Springs return the foot of an exoskeleton to square. Each spring pushes a small sliding part against a steel rocker on the ankle's axle.

Heights are from the shoulder where the bore narrows.
- Bore, in hard-anodised aluminium: Ø10.2 below the shoulder, Ø6.1 above it for about 20 mm. A drill point, rising 0.3 mm for each millimetre of diameter, joins the two.
- Spring: 9.7 outside, 5.9 inside. Its upper end is at -5 when the foot is square.
- A Ø5 steel pin inside the spring keeps it straight, and is held by this part.
- Rocker: flat underside at 26 when square. It pushes the part down by up to 3.8 mm as it tilts.
- Force 207 to 247 N, at every step. Greased.
- The yearly need is 400.

It slides at every step under up to 247 N, against hard-anodised aluminium and steel. Phosphor bronze runs on both without seizing, and the part is a plain turning.

The heights give the length, 31 mm from spring to rocker. The stem is 6 mm in its 6.1 mm bore, and the long guide keeps it from tilting when the rocker rubs across its tip. The tip is coned down to a 3 mm flat, which keeps the contact near the plunger's axis.

The head is 10 mm across and 5 mm high, wide enough to carry the spring's end coil. It joins the stem by a cone with the drill point's slope, so it seats on the bore's end without a sharp corner. A hole of 5.05 mm, 4.5 mm deep, takes the guide pin with adhesive.

The model, in FreeCAD:

```python
"""Ankle plunger. z = 0 is the head's face on the spring, 5 mm below the bore's shoulder; z runs up to the rocker.

ROCKER_Y and SPRING_Y are heights from the ankle's axle, which lies 28 mm above the shoulder.
"""

import FreeCAD as App
import Part
from FreeCAD import Vector

POINT = 0.3  # length of a drill's point, in diameters
ROCKER_Y = -2
SPRING_Y = (-105, -33)
PLUNGER = (6, 10, 5)
GUIDE_PIN = (5, 45, 4.5)  # in the spring: diameter, length, depth in the plunger


def revolved(profile):
    """The solid of a profile of (diameter, z) about z."""
    points = [Vector(d / 2, 0, z) for d, z in profile]
    face = Part.Face(Part.makePolygon(points + points[:1]))
    return face.revolve(Vector(0, 0, 0), Vector(0, 0, 1), 360)


PLUNGER_L = ROCKER_Y - SPRING_Y[1]
PLUNGER_PIN = [
    (0, GUIDE_PIN[2]),
    (GUIDE_PIN[0] + 0.05, GUIDE_PIN[2]),
    (GUIDE_PIN[0] + 0.05, 0),
    (PLUNGER[1] - 0.6, 0),
    (PLUNGER[1], 0.3),
    (PLUNGER[1], PLUNGER[2]),
    (PLUNGER[0], PLUNGER[2] + POINT * (PLUNGER[1] - PLUNGER[0])),
    (PLUNGER[0], PLUNGER_L - 1.5),
    (PLUNGER[0] - 3, PLUNGER_L),
    (0, PLUNGER_L),
]

plunger = revolved(PLUNGER_PIN)

result = plunger
Part.show(result)
```
